- Holds the two rear hub bearings of a single-sided swingarm and can be taken out of the arm with them.
- Datum: the arm's flat face toward the wheel; plus is toward the wheel.
- Arm: 100 mm bore from 0 to -50, and six M8 threads on a 130 mm circle in a round head 160 mm across.
- Wheel-side bearing: 90 mm outside, from +15 to +35. It must locate the axle both ways.
- Far bearing: 80 mm outside, from -60 to -37, free of side thrust.
- The axle's 108 mm flange turns from +46 outward.
- A pothole together with full belt pull puts about 16 kN across each bearing.
- Rain and road salt; partly visible.
- 60 a year.

Both bearings must share one axis, so I bore both seats and the circlip groove from the wheel end in one chucking. The bearing sizes allow it, since the 80 mm seat lies behind the 90 mm one. The step between them is a 5 mm shoulder that stops the larger bearing on one side. A circlip in a 93.5 mm groove stops it on the other, with 5.85 mm of metal left beyond the groove. The smaller bearing has no shoulder, but that alone doesn't free it from thrust: a seat 0.03 mm tight would hold its outer ring against roughly 2 kN before it slides. So the 80 mm seat is a sliding fit, 80.00 to 80.03 mm (H7).

The piece is turned from 6061-T6. The 90 mm seat is drawn 0.03 mm under the bearing size, to grip its outer ring; the 80 mm one is drawn 0.015 mm over, in the middle of its tolerance. The walls are about 10 mm thick. A spigot of 99.93 mm enters the arm and runs 10 mm past its bore, so that the far bearing is fully housed. A flange 150 mm across and 12 thick takes the six M8 screws. The nose ends at +44, 2 mm short of the turning axle flange.

CAD program (OpenSCAD, mm):

```openscad
/*
Bearing holder.

Plus Z is toward the wheel. The arm's face, the brief's datum, lies at Z = -60 here: add 60 to get the brief's heights.
*/

$fn = 240;

CLEAR_8 = 9;
PRESS = 0.03;   // grip of the 90 seat
SLIDE = 0.015;  // play of the 80 seat (middle of H7)
AXLE_D = 50;
// bearings 6210 and 3010: bore, outside, width, inner ring
BIG = [AXLE_D, 90, 20, 62.5];
SMALL = [AXLE_D, 80, 23, 59];
BIG_Z = -45;
SMALL_Z = -120;
HOLDER_D = 100;
HOLDER_NOSE_D = 110;
HOLDER_FLANGE_D = 150;
HOLDER_FLANGE_T = 12;
HOLDER_END = -16;
HOLDER_SCREWS = 6;
HOLDER_SCREW_R = 65;
HUB_CLIP = [93.5, 3.15];  // DIN 472 groove in a 90 bore
HEAD_FACE = -60;
CHAMFER = 1;

flange = HEAD_FACE + HOLDER_FLANGE_T;
seat = BIG_Z + BIG[2];
eps = 0.01;

// disc with its upper rim chamfered
module disc(d, h, c = CHAMFER) {
    rotate_extrude()
        polygon([[0, 0], [d / 2, 0], [d / 2, h - c], [d / 2 - c, h], [0, h]]);
}

// cutter for the chamfer of a bore that opens upward at z = 0
module bore_chamfer(d, c = CHAMFER) {
    translate([0, 0, -c])
        cylinder(h = c + eps, r1 = d / 2, r2 = d / 2 + c + eps);
}

// flange with its screw holes
module holder_flange() {
    difference() {
        translate([0, 0, HEAD_FACE])
            disc(HOLDER_FLANGE_D, HOLDER_FLANGE_T);
        for (i = [0 : HOLDER_SCREWS - 1])
            rotate([0, 0, i * 360 / HOLDER_SCREWS])
                translate([HOLDER_SCREW_R, 0, HEAD_FACE - eps])
                    cylinder(h = HOLDER_FLANGE_T + 2 * eps, d = CLEAR_8);
    }
}

// nose above the flange, body below it
module nose_and_body() {
    translate([0, 0, flange - eps])
        disc(HOLDER_NOSE_D, HOLDER_END - flange + eps);
    translate([0, 0, HEAD_FACE + eps])
        mirror([0, 0, 1])
            disc(HOLDER_D - 0.07, HEAD_FACE - SMALL_Z + eps);
}

// bearing seats and clip groove
module seats() {
    small_d = SMALL[1] + SLIDE;
    big_d = BIG[1] - PRESS;

    translate([0, 0, SMALL_Z - eps])
        cylinder(h = HOLDER_END - SMALL_Z + 2 * eps, d = small_d);
    translate([0, 0, BIG_Z])
        cylinder(h = HOLDER_END - BIG_Z + eps, d = big_d);
    translate([0, 0, seat])
        cylinder(h = HUB_CLIP[1], d = HUB_CLIP[0]);

    translate([0, 0, HOLDER_END])
        bore_chamfer(big_d);
    translate([0, 0, SMALL_Z])
        mirror([0, 0, 1])
            bore_chamfer(small_d);
}

difference() {
    union() {
        holder_flange();
        nose_and_body();
    }
    seats();
}
```
